This plate caps a gantry column and carries the seat of a runway beam. Datum: the column's centre, x outward from the machine, y along the runway.

Below it is a 200 mm square column. Gussets support it on the inner side out to x −170, at y 79 to 87 either side, and on both y sides out to y ±210, at x 79 to 87 either side of centre. On top, an upright seat plate 340 mm wide is welded across it from x −77 to −61, with two ribs behind reaching x 114 at y 106 to 114 either side.

Two M16 jack screws pass up through it at x −160, y ±145, and push the runway up with 3 kN each while it is aligned. Hands will meet the edges. We build 100 a year.

The jacks settle the thickness. Each pushes 3 kN at x −160, and the side gusset's outer face is at x −87, so the lever is 73 mm even if the inner gusset gives no help. Over a 100 mm strip of 16 mm plate the stress is 3,000 × 73 / (100 × 16² / 6) = 51 MPa, which is comfortable for S235. The thickness also gives the M16 screws one diameter of thread.

The outline follows what it carries. It runs from x −185, 25 mm past the jacks, to x 120, just beyond the ribs. At y ±212 it covers the side gussets' tips by 2 mm. The inner corners taper to y ±170, since nothing stands there.

It is laser-cut and drilled, with 5 mm corners. Both faces get a 0.5 mm chamfer round the outline for hands and for the coating, which follows welding.

The model, in OpenSCAD:

```openscad
// Head plate.

$fn = 96;
eps = 0.01;

PLATE_BREAK = 0.5;

COLUMN = 200;
HEAD_PLATE_X = [-185, 120];
HEAD_PLATE_W = 340;
HEAD_PLATE_T = 16;
GUSSET_OUT = 110;
SEAT_BOLT_Y = 145;
HEAD_JACKS = [for (y = [-SEAT_BOLT_Y, SEAT_BOLT_Y]) [-160, y]];

// Vertical through holes, open at both faces of a plate.
module holes(spots, d, depth) {
    for (spot = spots)
        translate([spot[0], spot[1], -eps])
            cylinder(d = d, h = depth + 2 * eps);
}

// A convex plate with rounded corners, its outline chamfered on both faces.
module blank(outline, thickness, radius) {
    hull() {
        linear_extrude(thickness)
            offset(r = radius - PLATE_BREAK) offset(delta = -radius)
                polygon(outline);
        translate([0, 0, PLATE_BREAK])
            linear_extrude(thickness - 2 * PLATE_BREAK)
                offset(r = radius) offset(delta = -radius)
                    polygon(outline);
    }
}

inner = HEAD_PLATE_X[0];
outer = HEAD_PLATE_X[1];
edge = [
    [inner, HEAD_PLATE_W / 2],
    for (x = [-COLUMN / 2, outer]) [x, COLUMN / 2 + GUSSET_OUT + 2]
];

difference() {
    blank(
        [
            for (p = edge) [p[0], -p[1]],
            for (i = [len(edge) - 1 : -1 : 0]) edge[i]
        ],
        HEAD_PLATE_T, 5
    );
    holes(HEAD_JACKS, 16, HEAD_PLATE_T);
}
```
